- Purpose: stops a rover's battery from sliding lengthwise. One piece stands at each end of the pack; straps hold the pack down and sideways.
- Battery: 220 × 180 × 75 mm, 3.5 kg, with flat ends. It lies on a 2 mm sheet floor.
- Floor holes: two of 4.5 mm for each piece, 11.5 mm beyond the pack's end face and 20 mm to each side of its centreline.
- Load: 12 N on a 20° slope; 34 N if the rover is stood on end.
- Room: a lever sweeps over the space in front of the pack, 27 mm above the floor. Its pivot screw, from 41 mm beyond the pack, hangs down to 17.8 mm.
- The battery is lifted out for service, so no sharp edge may dig into its plastic case.
- Two are made a year, for dry indoor and outdoor use.

A plain angle does this job. I cut it by laser from 1.5 mm 5052-H32 and bend it once, with a 1.5 mm inner radius that this alloy takes without cracking.

The upright leg is 18 mm high, well under the lever at 27 mm, and its flat back faces the pack with 0.5 mm of play. It is 60 mm wide, so the load is spread over the plastic case. Even with the whole 34 N at the top edge, the bend sees 34 × 18 / 22.5 = 27 MPa, far below yield.

The foot is also 18 mm long. Its two 4.5 mm holes lie 11 mm from the upright's back, which leaves an M4 nut clear of the bend, and 40 mm apart, so the piece cannot turn.

Left as the laser cuts them, the upright's edges and two square upper corners would be sharp, and could dig into the case when the battery is lifted out. So the upper corners have a 3 mm radius in the laser's outline. Before bending, the blank is deburred all round, and the upright's edges are filed to a 0.5 mm radius on both faces, on down the sides of the foot. That leaves a flat 0.5 mm wide in the middle of the 1.5 mm sheet.

The model, in CadQuery:

```python
"""Battery chock."""

import cadquery as cq

CLEAR = {3: 3.4, 4: 4.5, 5: 5.5, 6: 6.6, 8: 9, 10: 10.1}
SHEET = 1.5
CHOCK_W = 60
CHOCK_LEG = 18
CHOCK_HOLES = [(11, -20), (11, 20)]
CORNER_R, EDGE_R = 3, 0.5  # the battery's plastic case slides past the upright


def folded(leg, width, t=SHEET):
    """An angle with equal legs and a square bend; the bend's inner radius is its thickness."""
    return (
        cq.Workplane("XZ")
        .moveTo(leg, 0)
        .lineTo(2 * t, 0)
        .tangentArcPoint((0, 2 * t), relative=False)
        .lineTo(0, leg)
        .lineTo(t, leg)
        .lineTo(t, 2 * t)
        .tangentArcPoint((2 * t, t), relative=False)
        .lineTo(leg, t)
        .close()
        .extrude(width / 2, both=True)
    )


chock = folded(CHOCK_LEG, CHOCK_W)
chock = chock.faces(">Z").edges("|X").fillet(CORNER_R)
chock = chock.faces(">Z").edges("|Y").fillet(EDGE_R)  # it runs on round the corners and down both sides to the foot's end
chock = (
    chock.copyWorkplane(cq.Workplane("XY", origin=(0, 0, SHEET)))
    .pushPoints(CHOCK_HOLES)
    .hole(CLEAR[4], SHEET)
)

result = chock
```
